A drone's satellite receiver and compass must stand away from the motor currents and see the sky past the body. The mast holds it there and hides its lead.

Heights are from the body's seam plane, distances from the body's vertical axis:
- Body side: an arc of 81 mm radius in section, centred 85 mm out in the seam plane.
- Fixing points: two M3 inserts behind the skin, at ±7.5° round the body and 7° up the arc. Screws are M3 x 14 and must reach 8 mm in from the skin.
- Lead: three 1.2 mm wires, through a 6.5 mm hole midway between the inserts.
- Receiver: 68 mm across, 48 g, level, centred 238 mm out with its underside 103 mm up. Two M3 threads underneath, 20 mm to either side; the lead leaves at its centre.
- Load: 5 g. Rain.
- Yearly need: 50.

The lead decides the shape. It leaves the body sideways and must arrive under the receiver vertically, so the mast is one smooth curve with a 5 mm bore along it and no corner to catch the wires.

The stem is 18 mm thick at the foot, 12 in the middle and 24 at the top, where it spreads into a 2 mm disc of the receiver's own 68 mm. The load is small: 48 g at 5 g is 2.4 N, which gives less than 2 MPa even at the 12 mm section.

The foot is an oval of 56 x 20 mm, cut to the body's curve. Its length takes in both screws, 43 mm apart. They have 6 mm of plastic under their heads, so that 8 mm of a 14 mm screw goes through the skin, and the heads sit in wells.

A curved bore inside a curved, tapering stem can't be drilled and is hard to mould. Powder-printed PA12 makes it in one piece, and it disturbs neither compass nor reception.

Silicone keeps the rain out. The bore falls all the way from the receiver to the body, so without a seal, water that creeps under the receiver or the foot runs in along the lead. Each of the two joints therefore gets a closed 2 mm bead of neutral-cure silicone round the lead's opening, just before it is screwed together. The foot has room for it: almost 7 mm above and below the skin's 6.5 mm hole. Whoever takes off the receiver or the mast cuts the bead, and lays a new one afterwards.

CAD program (CadQuery, mm):

```python
"""Mast. The receiver's joint and the foot's are each sealed with a bead of silicone round the lead's opening."""

import math
import cadquery as cq

CLEAR = {2.2: 2.4, 2.5: 2.9, 3: 3.4, 4: 4.5}  # clearance holes by screw size
HEAD_ROOM_M3 = 6.4
ARM_Z = 436
BODY_R, SIDE_R = 166, 81  # at the equator; radius of the curved side
FITTING_GRIP = 6  # under the heads of the screws that hold the mast
MAST_X, MAST_TOP, MAST_RISE, MAST_BORE = 238, 537, 7, 5
MAST_SECTIONS = ((0, 18), (0.2, 14), (0.4, 12), (0.6, 12), (0.8, 15), (1, 24))  # along the stem; diameter
SEAM_CLEAR = 0.05  # the foot bridges the seam of the shells
MAST_SCREWS = [(-7.5, MAST_RISE), (7.5, MAST_RISE)]
GNSS_D = 68
GNSS_SEAT_T = 2
GNSS_SCREW_R = 20


def polar(r, angle):
    return r * math.cos(math.radians(angle)), r * math.sin(math.radians(angle))


def on_side(azimuth, rise, inset=0):
    """A place on the body's curved side, with z pointing inward."""
    r, z = polar(SIDE_R - inset, rise)
    out, up = polar(1, rise)
    x, y = polar(BODY_R - SIDE_R + r, azimuth)
    out_x, out_y = polar(out, azimuth)
    along_x, along_y = polar(1, azimuth + 90)
    return cq.Plane(origin=(x, y, z), xDir=(along_x, along_y, 0), normal=(-out_x, -out_y, -up))


def screw_seats(places):
    """Clearance holes with room for the heads, for the screws that hold a fitting from outside; each place's z points into the body."""
    seats = cq.Workplane()
    for place in places:
        hole = cq.Workplane(place).circle(CLEAR[3] / 2).extrude(FITTING_GRIP, both=True)
        head = (
            cq.Workplane(place)
            .workplane(offset=-FITTING_GRIP)
            .circle(HEAD_ROOM_M3 / 2)
            .extrude(-2 * FITTING_GRIP)
        )
        seats = seats.union(hole).union(head)
    return seats


MAST_SEAT_Z = MAST_TOP - ARM_Z
GNSS_SCREWS = [(MAST_X, y) for y in (-GNSS_SCREW_R, GNSS_SCREW_R)]


def mast_path():
    foot = on_side(0, MAST_RISE, 1)
    return cq.Edge.makeSpline(
        [foot.origin, cq.Vector(MAST_X, 0, MAST_SEAT_Z)],
        tangents=[foot.zDir * -1.25, cq.Vector(0, 0, 1.25)],
        scale=False,
    )


path = mast_path()
stations = [
    cq.Plane(origin=path.positionAt(s), xDir=(0, 1, 0), normal=path.tangentAt(s)) for s, _ in MAST_SECTIONS
]
sections = [cq.Workplane(station).circle(d / 2).val() for station, (_, d) in zip(stations, MAST_SECTIONS)]
stem = cq.Workplane(obj=cq.Solid.makeLoft(sections))

foot = (
    cq.Workplane(cq.Plane(origin=on_side(0, MAST_RISE, 3).origin, xDir=(0, 1, 0), normal=path.tangentAt(0)))
    .slot2D(56, 20)
    .extrude(11.5)
)
seat = cq.Workplane("XY", origin=(MAST_X, 0, MAST_SEAT_Z)).circle(GNSS_D / 2).extrude(GNSS_SEAT_T)

body = (
    cq.Workplane("XZ")
    .moveTo(-(BODY_R - SIDE_R), 0)
    .circle(SIDE_R + SEAM_CLEAR)
    .revolve(360, (0, 0, 0), (0, 1, 0))
)
bore = cq.Workplane(stations[0]).circle(MAST_BORE / 2).sweep(path)
bore_mouth = (
    cq.Workplane("XY", origin=(MAST_X, 0, MAST_SEAT_Z))
    .circle(MAST_BORE / 2 + 1)
    .extrude(2 * GNSS_SEAT_T, both=True)
)
gnss_holes = (
    cq.Workplane("XY", origin=(0, 0, MAST_SEAT_Z))
    .pushPoints(GNSS_SCREWS)
    .circle(CLEAR[3] / 2)
    .extrude(2 * GNSS_SEAT_T, both=True)
)

result = (
    stem.union(foot)
    .union(seat)
    .cut(body)
    .cut(bore)
    .cut(bore_mouth)
    .cut(gnss_holes)
    .cut(screw_seats([on_side(*at) for at in MAST_SCREWS]))
)
```
